This connector is the centre of a walking toy's side frame and fixes that frame to the motor box. All sizes are from its hub axis.

A 6.35 mm drive rod turns in the hub at 60 rpm. Structural rods of the same thickness snap in by hand, one every 45° all round. Their end faces stand 10.1 mm out, and each has a waist 4.6 mm across and 2.6 mm long, centred 13.3 mm out. The rods' axes lie 3 mm from the box's flat pad. Four pegs stand on the pad, 3.9 mm thick and 3 mm long, 6.9 mm out at 0, 90, 180 and 270°. They must hold the connector by a hand push.

It carries half of a 250 g toy, and pushes of up to 50 N while it is built. We need 100,000 a year, from a mould without side-moving cores.

Acetal suits both the snapping arms and the running hub, and the flat shape suits an open-and-shut mould. With rod axes 3 mm from the pad, a 6 mm plate lies flat on it and has the sockets at mid-thickness.

Eight sockets, 8.6 mm deep, make it 37.4 mm across. In each, two ribs enter the rod's waist with 0.05 mm of grip a side. Beyond them the arms narrow to a 5.33 mm throat. Full lips there would be 0.47 mm deep, too much to strip from the mould, so they alternate between the faces and each half of the mould draws clear.

The hub's 6.6 mm bore leaves the drive rod 0.25 mm of play. Between the hub and the socket floors are eight open cells, parted by 1.3 mm spokes. They thin the plate and take the pegs. Each cell's outer wall is 8.8 mm from the axis, and a peg reaches 8.85 mm, so it grips by 0.05 mm and clears the spokes.

The part in build123d (millimetres):

```python
"""Large eight-way."""

import functools
import math
from typing import NamedTuple
from build123d import *

class Family(NamedTuple):
    """One of the two sizes of rod and socket."""
    rod: float         # rod diameter
    web: float         # width of the four ribs of a shank; a socket's locking ribs bear in the flutes between them
    plain: float       # round length at a rod's end, before the flutes
    thick: float       # connector thickness
    floor: float       # hub centre to the floor of a socket
    depth: float       # socket depth
    half: float        # socket axis to the outside of its arms
    throat: float      # gap between the lips of the arms
    lock_r: float      # radius of the two locking ribs
    lock_off: float    # socket axis to the centre of a locking rib
    bore: float        # hub hole
    wall: float        # spokes and walls
    tip_r: float       # rounding of arm tips and cells


LARGE = Family(rod=6.35, web=2.5, plain=7.2, thick=6.0, floor=10.1, depth=8.6, half=4.7, throat=5.33, lock_r=1.35, lock_off=3.6, bore=6.6, wall=1.3, tip_r=0.6)
SMALL = Family(rod=3.8, web=1.7, plain=4.0, thick=3.8, floor=6.25, depth=5.25, half=2.9, throat=3.32, lock_r=0.8, lock_off=2.18, bore=4.05, wall=0.85, tip_r=0.35)
SOCKET_STEP = 45            # between neighbouring sockets
LEAD_IN = 15                # slope of the faces that guide a rod into the throat
SEAT_PLAY = 0.04            # round a rod's flange
THROAT_GRIP = 0.04
SLOT_PLAY, DETENT_AT, DETENT_R, DETENT_H = 0.06, 3.9, 1.0, 0.3     # slotted hip connectors
X = Vector(1, 0, 0)
Y = Vector(0, 1, 0)
UP = (Align.CENTER, Align.CENTER, Align.MIN)


def sin(degrees):
    return math.sin(math.radians(degrees))


def tan(degrees):
    return math.tan(math.radians(degrees))


def lock_at(f):
    """Socket floor to the locking ribs: here lies a rod's neck, or the centre of a crosswise rod."""
    return f.rod / 2 + SEAT_PLAY


def rib_foot(f):
    """Half the length of a locking rib, where it meets its arm."""
    return math.sqrt(f.lock_r ** 2 - (f.lock_off - lock_at(f)) ** 2)


def throat_at(f):
    """Socket floor to the start of the throat."""
    return 2 * lock_at(f) + rib_foot(f) - f.throat / 2


@functools.cache
def socket_plan(f, length, relief=0.0):
    """A socket seen along the hub, its floor at the origin: flange pocket, two locking ribs, throat. A relief lengthens its arms."""
    side = lock = lock_at(f)
    gap, foot = f.throat / 2, rib_foot(f)
    with BuildSketch() as plan:
        with BuildLine():
            Polyline((lock - foot, side), (-relief, side), (-relief, 0), (length, 0), (length, gap), (throat_at(f), gap), (lock + foot, side))
            ThreePointArc((lock + foot, side), (lock, f.lock_off - f.lock_r), (lock - foot, side))
        make_face()
        mirror(about=Plane.XZ)
        fillet([v for v in plan.vertices().group_by(Axis.X)[0] if abs(v.Y) > gap], f.tip_r + relief * f.tip_r / f.wall)
    return plan.sketch


def socket_zones(f):
    """Start, end and lip side of a large throat's inner and outer half, for the arm on +Y; the other arm's lips lie on the other face.
    These lips are too deep to strip from the mould, and alternate between the faces"""
    middle, land = (throat_at(f) + f.depth) / 2, f.wall / 5
    return (lock_at(f) + f.lock_r, middle - land, 1), (middle + land, f.depth + 1, -1)


def groove_r(f):
    return f.rod / 2 - THROAT_GRIP


def lip_height(f):
    return math.sqrt(groove_r(f) ** 2 - (f.throat / 2) ** 2)


@functools.cache
def socket_grooves(f):
    """What shapes the arms to the rod: a round groove, its lips and their lead-ins. A small socket has full lips on both faces."""
    gap, out, r, lip = f.throat / 2, f.thick / 2 + 0.2, groove_r(f), lip_height(f)
    mouth, (inner, outer) = gap + (out - lip) * tan(LEAD_IN), socket_zones(f)
    with BuildPart() as grooves:
        if f is SMALL:
            with BuildSketch(Plane.YZ.offset(inner[0])):
                with BuildLine():
                    for arm in (1, -1):
                        Polyline((-arm * gap, arm * lip), (-arm * mouth, arm * out), (arm * mouth, arm * out), (arm * gap, arm * lip))
                        ThreePointArc((arm * gap, arm * lip), (arm * r, 0), (arm * gap, -arm * lip))
                make_face()
            extrude(amount=outer[1] - inner[0], dir=X)
        else:
            for start, end, s in (inner, outer):
                with BuildSketch(Plane.YZ.offset(start)):
                    with BuildLine():
                        for arm in (1, -1):
                            Polyline((-arm * r, 0), (-arm * r, arm * s * out), (arm * mouth, arm * s * out), (arm * gap, arm * s * lip))
                            RadiusArc((arm * gap, arm * s * lip), (arm * r, 0), s * r)
                    make_face()
                extrude(amount=end - start, dir=X)
            with Locations(((inner[1] + outer[0]) / 2, 0)):
                Box(outer[0] - inner[1], 2 * r, 2 * out)
    return grooves.part


@functools.cache
def cell_plan(f, left, right):
    """The opening between hub and socket floor; a spoke bounds it on each side that has a neighbour."""
    with BuildSketch() as cell:
        Rectangle(f.floor - f.wall, 2 * (f.half - f.wall), align=(Align.MIN, Align.CENTER))
        Circle(f.half, mode=Mode.SUBTRACT)
        for s, neighbour in ((1, left), (-1, right)):
            if neighbour:
                with Locations(Rot(0, 0, s * SOCKET_STEP / 2) * Pos(0, s * (f.half - f.wall / 2))):
                    Rectangle(4 * f.floor, 2 * f.half, mode=Mode.SUBTRACT)
        fillet(cell.vertices(), f.tip_r)
    return cell.sketch


@functools.cache
def connector(f, sockets, slotted=False):
    """A flat connector on the XY plane with sockets at the given angles. A slotted one has a slot at 180 in place of its hub hole."""
    reach = f.floor + f.depth
    arms = {a % 360 for a in sockets} | ({180} if slotted else set())
    floors = [Rot(0, 0, a) * Pos(f.floor, 0) for a in sockets]
    plan_of_socket, grooves = socket_plan(f, f.depth + 1), socket_grooves(f)
    cells = [Rot(0, 0, a) * cell_plan(f, (a + SOCKET_STEP) % 360 in arms, (a - SOCKET_STEP) % 360 in arms) for a in sockets if not (slotted and abs(a) == 180 - SOCKET_STEP)]
    with BuildPart() as part:
        with BuildSketch() as plan:
            Circle(f.half)
            with Locations(*[Rot(0, 0, a) for a in arms]):
                Rectangle(reach, 2 * f.half, align=(Align.MIN, Align.CENTER))
            with Locations(*floors):
                add(plan_of_socket, mode=Mode.SUBTRACT)
            if slotted:
                Rectangle(reach + 1, f.thick + SLOT_PLAY, align=(Align.MAX, Align.CENTER), mode=Mode.SUBTRACT)
            notch = f.half / sin(SOCKET_STEP / 2)
            fillet([v for v in plan.vertices() if math.hypot(v.X, v.Y) > reach or abs(math.hypot(v.X, v.Y) - notch) < 1e-3], f.tip_r)
            add(cells, mode=Mode.SUBTRACT)
            if not slotted:
                Circle(f.bore / 2, mode=Mode.SUBTRACT)
        extrude(amount=f.thick / 2, both=True)
        with Locations(*floors):
            add(grooves, mode=Mode.SUBTRACT)
        if slotted:  # a detent clicks into the cell of the mating connector
            with Locations(Plane((-DETENT_AT, (f.thick + SLOT_PLAY) / 2, 0), z_dir=-Y)):
                Cone(DETENT_R, DETENT_R / 5, DETENT_H, align=UP)
    return part.part


def fan(count, first=0):
    return tuple(first + k * SOCKET_STEP for k in range(count))


SOCKETS = {"large_eight_way": fan(8), "large_four_way": fan(4), "end_connector": fan(1), "two_way": fan(2), "corner_connector": fan(3), "four_way": fan(4),
           "five_way": fan(5), "straight_connector": (0, 180), "slotted_seven_way": fan(7, -135), "slotted_four_way": fan(4)}

result = connector(LARGE, SOCKETS['large_eight_way'])
```
